A lift's foot slides along the top of a crawler in two open-topped channels. Each channel needs a top that keeps the sliding shoes from lifting out.

Datum: the channel's rear end, on the screw line.
- The side bar below is 420 long and 12 high, and reaches 4 either side of the screw line, or 11 inward at its two ends
- M4 screws at 12, 58, 112, 168, 228, 288, 348 and 410, going through the bar into the body, heads on top
- Plastic shoes run from 4.2 to 11.5 inward of the screw line, between 6 and 406
- Moving links pass more than 12 inward

The folded lift pulls up on each channel with about 65 N, on a shoe 26 long. Grit, sewage and scraping. 160 a year.

This is a flat bar with a free lip, so it is laser-cut from 304 plate. Stainless stands up to sewage, and polishing gives the shoes a smooth face to run against.

It is 15 wide: 4 outward of the screws, flush with the bar, and 11 inward. That covers nearly the whole shoe and stays clear of the moving links.

At 4.76 thick the lip hardly notices the load. 65 N at its tip, 7 mm from the bar, bends a 26 mm length with 0.46 N m, or about 5 MPa. The rest is reserve against knocks.

Eight 4.5 mm holes match the bar. The screws clamp strip and bar to the body together, so the strip needs no threads of its own. The corners have a 1.5 mm radius. The strip fits either side when turned over.

The part in CadQuery (millimetres):

```python
"""Rail strip. x = 0 lies 280 ahead of the channel's rear end, y = 0 is the screw line with inward toward -y, and z = 0 is the underside."""

import cadquery as cq

BODY_REAR = -280
PLATE = 4.76
LID_SCREW_Y = 56.5
RAIL_SCREWS_X = (-268, -222, -168, -112, -52, 8, 68, 130)
RAIL_Y = (45.5, 52.5, 60.5)
RAIL_END = 140
CLEAR = {1.6: 1.8, 2: 2.4, 2.5: 2.9, 3: 3.4, 4: 4.5, 5: 5.5, 6: 6.6, 8: 9}

strip = (
    cq.Workplane("XY", origin=(BODY_REAR, RAIL_Y[0] - LID_SCREW_Y, 0))
    .box(RAIL_END - BODY_REAR, RAIL_Y[2] - RAIL_Y[0], PLATE, centered=False)
    .edges("|Z")
    .fillet(1.5)
    .faces(">Z")
    .workplane(origin=(0, 0, PLATE))
    .pushPoints([(x, 0) for x in RAIL_SCREWS_X])
    .hole(CLEAR[4])
)

result = strip
```
